A hub motor's fixed axle must be held to a sweeper's side plate so that the wheel can be taken out downward. Design the piece that seats the axle behind that plate. The origin is the axle's centre, y up.

- Axle: 20 mm, with a flat 8.5 mm below its centre. The flat ends at a collar, 20.8 mm behind the plate.
- Plate: four M6 screws come through it at (±25, −1) and (±25, 15).
- Clamp: a separate bar presses on the flat from below. Two M6 screws, 32 mm apart and 10 mm behind the plate, draw it up. It must bear on the axle before it meets this piece.
- Loads: 450 N upward from the wheel, 31 mm outboard of the plate's rear face, with shocks of three times that, and 24 Nm of motor torque.
- Quantity: 4,000 a year.

The wheel pushes upward, so the seat is closed at the top and open below. Weight goes into 12 mm of solid steel above the axle. The overhung wheel also tilts the axle, with 1,350 N × 31 mm = 42 Nm in a shock.

The block is 64 × 30 × 20 mm, sawn from bright S235 flat bar, which leaves the milled seat and the threads to machine. It is then zinc plated. The 20 mm thickness uses the room in front of the collar. The seat is 20.1 mm wide.

The underside lies 8 mm below the centre, 0.5 mm short of the axle's flat, so the clamp always bears on the axle first. Two screws at about 8 kN each press 16 kN on the 10.5 mm wide flat. That resists 16 kN × 5.2 mm = 83 Nm of twist, against 24, and 16 kN × 10 mm = 160 Nm of tilt.

The clamp's threads are 17 mm deep, with 3 mm of steel between them and the seat.

CAD program (CadQuery, mm):

```python
"""Axle block. Sits on the axle, whose middle is the origin."""

import math
import cadquery as cq

AXLE_FLAT = 8.5
BLOCK = (64, 30, 20)
BLOCK_SCREWS = [(25, -1), (25, 15)]
AXLE_SCREW_PITCH = 32
AXLE_GAP = 0.5
AXLE_THREAD = (6, 17)
AXLE_SEAT = 20.1
PITCH = {3: 0.5, 4: 0.7, 5: 0.8, 6: 1, 8: 1.25, 10: 1.5, 12: 1, 16: 1, 22: 1}


def tan(degrees):
    return math.tan(math.radians(degrees))


def paired(points):
    """The points and their mirror images across the second axis."""
    return [(s * x, y) for x, y in points for s in (1, -1)]


def tapped(d, depth):
    """A blind thread, drilled three pitches deeper."""
    core = (d - PITCH[d]) / 2
    bottom = depth + 3 * PITCH[d]
    return (
        cq.Workplane("XY")
        .polyline([(0, 0), (d / 2, 0), (d / 2, depth), (core, depth), (core, bottom), (0, bottom + core / tan(59))])
        .close()
        .revolve(360, (0, 0, 0), (0, 1, 0))
    )


length, height, thickness = BLOCK
under = AXLE_GAP - AXLE_FLAT
seat = AXLE_SEAT / 2

block = (
    cq.Workplane("XY")
    .moveTo(0, under + height / 2)
    .rect(length, height)
    .extrude(thickness)
)
axle = (
    cq.Workplane("XY")
    .moveTo(-seat, 2 * under)
    .lineTo(-seat, 0)
    .threePointArc((0, seat), (seat, 0))
    .lineTo(seat, 2 * under)
    .close()
    .extrude(thickness)
)
screws = cq.Workplane("XY").pushPoints(paired(BLOCK_SCREWS)).circle(6 / 2).extrude(thickness)
block = block.cut(axle).cut(screws)

for u, w in paired([(AXLE_SCREW_PITCH / 2, thickness / 2)]):
    block = block.cut(tapped(*AXLE_THREAD).translate((u, under, w)))

result = block
```
